- Closes the front of a drive tray to radio interference, passes 0.55 l/s of air, and earths the tray to the bay's ceiling and left wall. No vent opening over 6 mm.
- Datum: tray centre line (x), back of the plastic front (y, rearward), tray underside (z); mm.
- Bay: ceiling z = 28.1, left wall x = -54.4. Tray roof: top 27.2, underside 26.4. Floor top: 0.8.
- Steel front wall: 0.1 behind the plastic front; open for air at x = -21.2 to -0.8 and 3.4 to 25, z = 3.2 to 24.
- Air openings in the plastic: x = -22.2 to 0.6 and 2.4 to 26.4, z = 2.8 to 24.4.
- Plastic hinge block: x = 27.8 to 50.95, back to y = 16.6. A drive may start at y = 17.
- 2.2 screws: x = -40, z = 4.4 and 22.8; and through the block's right side, y = 14.4, z = 7.4 and 19.8.
- Light pipes, 2.2 square: x = -49.5, z = 11.3 and 15.9.
- 500 insertions; 300,000 a year.

Only 0.1 mm is free between plastic and steel, and the contacts must spring back 500 times. Both point to 0.1 mm stainless spring steel 301, made in a progressive die.

The air passes 54 hexagons, 4.2 across flats and 4.85 across corners, with 0.5 webs. Together they open 8.2 cm², of which 6.8 lie in line with the openings in plastic and steel.

Along the top the strip rises to a crest at z = 28.6, so the ceiling presses it in by 0.5. Ten slits divide the crest. Five of its spans are also cut free at the root and shortened at the tip, which softens the whole crown. At the left, five finger spans crest at x = -55.0 and are pressed in 0.6.

Plastic is open to radio waves, so the foil wraps the hinge block's side and back and ends under the two side screws. Sprung lips press on roof and floor: their tips are formed to z = 26.7 and 0.5, so the steel presses each in by 0.3. Tips at z = 26.39 and 0.81 would end 0.01 short of the steel, with nothing to press them, and a slit 21 long could stay open. The back of the wrap stays just ahead of y = 17, clear of the drive. Holes clear the screws and light pipes.

The model, in FreeCAD:

```python
"""Shield."""

import math
import FreeCAD as App
import Part
from FreeCAD import Vector

DRIVE_W = 101.6
DRIVE_PLAY = 0.5
HEIGHT = 27.2
HALF_W = 52.2
MID = HEIGHT / 2
SHEET = 0.8
FOIL = 0.1
CORNER = 0.5
RAIL_IN = (DRIVE_W + DRIVE_PLAY) / 2
WALL_RIGHT = 27
FOIL_BEND, CREST_BEND, CONTACT_HALF, CONTACT_X, CREST_Y = 1.2, 3, 8.8, 55.3, 7.2
CROWN_X, CROWN_ROOT, CROWN_Z, CROWN_END = (-50.6, 38.4), HEIGHT + 0.2, 28.6, 13.8
CROWN_SLITS, CROWN_PITCH, SLIT = 10, 8.15, (0.8, 4.4)
CROWN_BEND, ROOT_CUT, ROOT_NOTCH, TIP_NOTCH = 0.8, 0.9, (1.2, 1.8), 0.4
FINGERS = 5
FINGER_SLIT = (4, 0.4)
LEFT_TIP = 12.3
SIDE_ROOT = 11.9
SHIELD_HALF, WRAP_BEND, LIP_BEND, LIP_ROOT, LIP_TIP, LIP_PRESS = 12.4, 0.5, 1, 10.3, 13, 0.3  # the foil wraps the hinge block; roof and floor press two lips in by LIP_PRESS
HEX_FLATS, HEX_PITCH, HEX_X, HEX_COLUMNS, HEX_ROWS = 4.2, 4.7, -20.8, 12, 5
BLOCK_X = 27.8
BUTTON_X = -40
PLAY = 0.2
KNUCKLE_HALF = 9.2
SCREW_HOLE = 2.4
SCREW_SLOT = 2.9
BOSS_Z = 9.2
ANCHOR_X, ANCHOR_Y, ANCHOR_Z, ANCHOR_END = RAIL_IN - FOIL, 14.4, 6.2, 16.6  # the two side screws, and the back of the hinge block
PIPE_X = -49.5
PIPE_PITCH = 4.6
PIPE_HOLE = 2.5
PIPE_FUNNEL = 0.7

XY = App.Rotation()
XZ = App.Rotation(Vector(1, 0, 0), 90)  # normal to -y
YZ = App.Rotation(Vector(1, 1, 1), 120)  # normal to +x


def outline(points):
    """A face from corners (x, y) or (x, y, radius)."""
    corners = [Vector(*p[:2]) for p in points]
    bends = []
    for n, (p, at) in enumerate(zip(points, corners)):
        if len(p) == 2:
            bends.append([at])
            continue
        radius = p[2]
        a = (corners[n - 1] - at).normalize()
        b = (corners[(n + 1) % len(corners)] - at).normalize()
        half = a.getAngle(b) / 2
        reach = radius / math.tan(half)
        middle = at + (a + b).normalize() * (radius / math.sin(half) - radius)
        bends.append([at + a * reach, middle, at + b * reach])
    edges = []
    for bend, following in zip(bends, bends[1:] + bends[:1]):
        if len(bend) == 3:
            edges.append(Part.Arc(*bend).toShape())
        edges.append(Part.LineSegment(bend[-1], following[0]).toShape())
    return Part.Face(Part.Wire(edges))


def span(x0, x1, y0, y1, radius=None):
    """A rectangle between its edges."""
    return outline([(x, y, radius) if radius else (x, y) for x, y in ((x0, y0), (x1, y0), (x1, y1), (x0, y1))])


def strip(path, thickness):
    """The section of a strip along a centre line: its ends (x, y), and between them its bends (x, y, inside radius)."""
    points, sides = [Vector(*p[:2]) for p in path], {1: [], -1: []}
    ways = [(b - a).normalize() for a, b in zip(points, points[1:])]
    for p, a, b in zip(path, ways[:1] + ways, ways + ways[-1:]):
        mitre = Vector(-a.y - b.y, a.x + b.x, 0) * (1 / (1 + a.dot(b)))
        for side, corners in sides.items():
            at, outside = Vector(*p[:2]) + mitre * (side * thickness / 2), side * a.cross(b).z < 0
            corners.append((at.x, at.y, *(r + thickness * outside for r in p[2:])))
    return outline(sides[1] + sides[-1][::-1])


def mirrored(half):
    """The corners (a, z) of an upper half, and their mirror images below z = 0."""
    return half + [(p[0], -p[1], *p[2:]) for p in reversed(half)]


def prism(face, plane, origin, length):
    """A face set on a plane and extruded along its normal."""
    solid = face.extrude(Vector(0, 0, length))
    solid.Placement = App.Placement(Vector(*origin), plane)
    return solid


def shield_wrap():
    """The foil's way round the hinge block, about the middle of the front: side, back with its lips, and an end that lies under the two side screws."""
    skin, back, side = FOIL / 2, ANCHOR_END + FOIL, BLOCK_X - FOIL
    wrap = prism(
        strip([(side, back - 1), (side, back, WRAP_BEND), (ANCHOR_X + skin, back, WRAP_BEND), (ANCHOR_X + skin, SIDE_ROOT)], FOIL),
        XY, (0, 0, -KNUCKLE_HALF), 2 * KNUCKLE_HALF,
    )
    front = prism(
        strip([(WALL_RIGHT, skin), (side, skin, WRAP_BEND), (side, 1)], FOIL),
        XY, (0, 0, -SHIELD_HALF), 2 * SHIELD_HALF,
    )
    cheek = prism(
        outline(mirrored([(1, SHIELD_HALF), (LIP_TIP, SHIELD_HALF, 1), (back - 1, LIP_ROOT, 0.3), (back - 1, KNUCKLE_HALF)])),
        YZ, (side - skin, 0, 0), FOIL,
    )
    lips = prism(
        strip(mirrored([(LIP_TIP, MID - SHEET - skin + LIP_PRESS), (back, LIP_ROOT, LIP_BEND)]), FOIL),
        YZ, (side + 1, 0, 0), ANCHOR_X - side - 2,
    )
    screws = [
        Part.makeCylinder(SCREW_SLOT / 2, FOIL, Vector(ANCHOR_X, ANCHOR_Y, z), Vector(1, 0, 0))
        for z in (-ANCHOR_Z, ANCHOR_Z)
    ]
    return wrap.fuse([front, cheek, lips]).cut(screws)


skin, (left, right) = FOIL / 2, CROWN_X
slit_xs = [(left + right) / 2 + (n - (CROWN_SLITS - 1) / 2) * CROWN_PITCH for n in range(CROWN_SLITS)]

# wall and crown
shield = prism(
    strip([(skin, MID - SHIELD_HALF), (skin, CROWN_ROOT, CROWN_BEND), (CREST_Y, CROWN_Z, CREST_BEND), (CROWN_END, HEIGHT + skin)], FOIL),
    YZ, (left, 0, 0), right - left,
)

# left fingers
fingers = prism(
    strip([(left, skin), (-HALF_W - 0.3, skin, FOIL_BEND), (-CONTACT_X, CREST_Y, CREST_BEND), (-HALF_W - skin, LEFT_TIP)], FOIL),
    XY, (0, 0, MID - CONTACT_HALF), 2 * CONTACT_HALF,
)
slit_w, slit_h = FINGER_SLIT
finger_slits = [
    Part.makeBox(5, slit_w, slit_h, Vector(-HALF_W - 5, CREST_Y - slit_w / 2, MID - CONTACT_HALF + n * 2 * CONTACT_HALF / FINGERS - slit_h / 2))
    for n in range(1, FINGERS)
]
shield = shield.fuse(fingers).cut(finger_slits)

# slits, and every other span cut free at its root and cut back at its tip, to soften the crown
crown_base = MID + SHIELD_HALF
crown_slits = [
    Part.makeBox(SLIT[0], SLIT[1], 4, Vector(x - SLIT[0] / 2, CREST_Y - SLIT[1] / 2, crown_base))
    for x in slit_xs
]
notches = []
for a, b in zip(slit_xs[::2], slit_xs[1::2]):
    half, deep = ROOT_NOTCH[0] / 2, ROOT_NOTCH[1]
    notches.append(outline([(a - half, -1), (b + half, -1), (b + half, deep, CORNER), (b - half, deep, CORNER), (b - half, ROOT_CUT, 0.2),
                            (a + half, ROOT_CUT, 0.2), (a + half, deep, CORNER), (a - half, deep, CORNER)]))
    notches.append(span(a, b, CROWN_END - TIP_NOTCH, CROWN_END + 1, 0.2))
crown_notches = [prism(notch, XY, (0, 0, crown_base), 4) for notch in notches]
shield = shield.cut(crown_slits).cut(crown_notches)

# honeycomb, and ways for the hinge block, the screws and the light pipes
hexagons = [
    (HEX_X + column * HEX_PITCH * math.cos(math.pi / 6), MID + (row - (HEX_ROWS - column % 2 - 1) / 2) * HEX_PITCH)
    for column in range(HEX_COLUMNS)
    for row in range(HEX_ROWS - column % 2)
]
hex_radius = HEX_FLATS / math.cos(math.pi / 6) / 2
honeycomb = [
    prism(
        outline([(x + hex_radius * math.cos(n * math.pi / 3), z + hex_radius * math.sin(n * math.pi / 3)) for n in range(6)]),
        XZ, (0, FOIL, 0), FOIL,
    )
    for x, z in hexagons
]
screw_holes = [
    Part.makeCylinder(SCREW_HOLE / 2, FOIL, Vector(BUTTON_X, 0, z), Vector(0, 1, 0))
    for z in (MID - BOSS_Z, MID + BOSS_Z)
]
pipe_w, pipe_h = PIPE_HOLE + PLAY, PIPE_HOLE + PIPE_FUNNEL
pipes = [
    span(PIPE_X - pipe_w / 2, PIPE_X + pipe_w / 2, z - pipe_h / 2, z + pipe_h / 2, 0.3)
    for z in (MID - PIPE_PITCH / 2, MID + PIPE_PITCH / 2)
]
openings = [
    prism(face, XZ, (0, FOIL, 0), FOIL)
    for face in [span(WALL_RIGHT, HALF_W, 0, HEIGHT - SHEET)] + pipes
]
shield = shield.cut(honeycomb).cut(screw_holes).cut(openings)

result = shield.fuse(shield_wrap().translated(Vector(0, 0, MID))).removeSplitter()
Part.show(result)
```
